- It holds back a stack of greyboards while the lowest one is pushed out beneath it.
- Datum: the table's surface, z = 0.
- It hangs on the stack's side of a cross bar, 20 mm thick, that spans z = 47 to 97. The bar has 8.5 mm holes at z = 58 and 86, one above the other.
- Boards are 1 to 3 mm thick. The gap under the gate must be set between 1.25 and 3.75 mm and stay there.
- The stack sinks along its face all day, and no board's edge may catch on it. Stacks reach about 240 mm.
- A board that jams can push with 400 N on one gate's lower edge.
- The neighbouring gate is 115 mm away or more, centre to centre.
- 300 a year.

The face must be smooth, so no screw head or slot can show on the stack's side. I put two M6 threads in the gate and let the screws come from behind. M6 in the bar's 8.5 mm holes gives 1.25 mm each way, and with the lower edge drawn at 2.5 mm the gap runs from 1.25 to 3.75.

It is a strip of 10 mm S235, 36 mm wide, up to z = 250. A jam bends it over the bar's lower edge: 400 N x 44.5 mm on a section modulus of 600 mm³ is 30 MPa, and the tip moves about 0.02 mm, so the gap holds. The 10 mm also gives the screws more than 8 mm of thread. The threads run right through, but the screws, M6 x 30 on washers of 1.6 mm, end 1.6 mm short of the stack's side.

The outline is laser-cut, then drilled and tapped. The top corners are rounded by 8 mm, where hands drop boards in. Tumbling takes off the burr that would scratch them, and blackening adds almost no thickness.

CAD program (CadQuery, mm):

```python
"""Gate."""

import cadquery as cq

GUARD_TOP = 947
TABLE_THICK = 6
TABLE_TOP = GUARD_TOP + TABLE_THICK
GATE_BAR_Z = 1025
GATE_SCREWS = [-14, 14]


def make_gate():
    """Set on the bar to let one board pass under it. Y is the height over the table;
    z = 0 lies against the bar, and z = 10 is the stack's side."""
    return (
        cq.Workplane("XY")
        .polyline([(-18, 2.5), (18, 2.5), (18, 250), (-18, 250)])
        .close()
        .extrude(10)
        .edges("|Z")
        .edges(">Y")
        .fillet(8)
        .faces(">Z")
        .workplane(origin=(0, 0, 10))
        .pushPoints([(0, GATE_BAR_Z - TABLE_TOP + z) for z in GATE_SCREWS])
        .hole(6)
    )


result = make_gate()
```
